- Guides a sprung wheel carrier on an upright 10 mm rod. Two per wheel and four wheels: 24 a year.
- Datum: the carrier's top face, z = 0, on the rod's axis.
- Carrier: 30 mm thick, from z = 0 down, with a 19.0 mm bore.
- Runs on two bought plain bushes, 10 × 12 × 12 mm.
- A coil spring, 21 mm inside and 25 mm outside, presses down around the rod, just above the carrier.
- Rubber rings of 18 mm on the rod are the stops. One has its top at z = -50 and must be met after 5 mm of drop; the other has its underside at z = +23 and must be met after 13 mm of rise.
- Worst load: a 650 N knock on the tyre, 45 mm outboard of the rods, so 14.6 N m on each housing.
- Dry indoor floors, some dust.

The stops fix the ends: from z = -45 to +10, 55 mm in all. A bush flush in each end puts their middles 43 mm apart, so 14.6 N m becomes 340 N a bush, or 2.8 MPa. Bushes within the carrier's 30 mm alone would stand 18 mm apart and see 6.8 MPa.

It is turned from 6061 bar, with seat, collar and 12 mm bore in one chucking so that they run true. The outside is 18.96 mm, which leaves 0.02 mm a side for bonding into the carrier and a 3.5 mm wall.

A collar of 26 × 1.5 mm lies on the carrier. Spring and upper stop both push it down onto metal, so along the rod the bond only has to hold the wheel's weight at the lower stop. The 8.5 mm above the collar centres the spring. The bore's mouths have a 0.3 mm lead-in for pressing the bushes.

The model, in CadQuery:

```python
"""Bush housing. z = 0 is the collar's underside, which lies on the carrier; the wheel spring stands on the collar, and a bush is pressed flush into each end."""

import cadquery as cq

THIN = 1.5
SKIRT_Z = 28
CHASSIS_Z = SKIRT_Z + THIN
CHASSIS_T = 5
FLOOR = CHASSIS_Z + CHASSIS_T
WHEEL_D = 140
AXLE_Z = WHEEL_D / 2
AXLE_FLATS = 12
ROD_D = 10
CARRIER_H = 30
CLAMP_GAP = 0.5
CARRIER_Z = AXLE_Z - AXLE_FLATS / 2 + CLAMP_GAP
CARRIER_TOP = CARRIER_Z + CARRIER_H
RUBBER_GRIP = 0.2  # a rubber ring's bore is so much under its rod
BUFFER = (18, ROD_D - RUBBER_GRIP, 10)  # outside, bore and length; 100 N/mm
DROOP = 5
BUSH_D = 12
HOUSING_D, HOUSING_L, HOUSING_COLLAR, HOUSING_BOND, LEAD_IN = 19, 55, (26, 1.5), 0.04, 0.3  # holds the two bushes, and is bonded into the carrier up to its collar
HOUSING_Z = FLOOR + BUFFER[2] + DROOP
HOUSING_TOP = HOUSING_Z + HOUSING_L


def turned(profile):
    """A solid of revolution about z, through (radius, z) corners."""
    return cq.Workplane("XZ").polyline(profile).close().revolve(360, (0, 0), (0, 1))


bore, outside, (collar, lip) = BUSH_D / 2, (HOUSING_D - HOUSING_BOND) / 2, HOUSING_COLLAR
foot, top = HOUSING_Z - CARRIER_TOP, HOUSING_TOP - CARRIER_TOP

result = turned([(bore + LEAD_IN, foot), (outside - 0.5, foot), (outside, foot + 0.5), (outside, 0), (collar / 2, 0), (collar / 2, lip), (outside, lip),
               (outside, top - 0.5), (outside - 0.5, top), (bore + LEAD_IN, top), (bore, top - LEAD_IN), (bore, foot + LEAD_IN)])
```
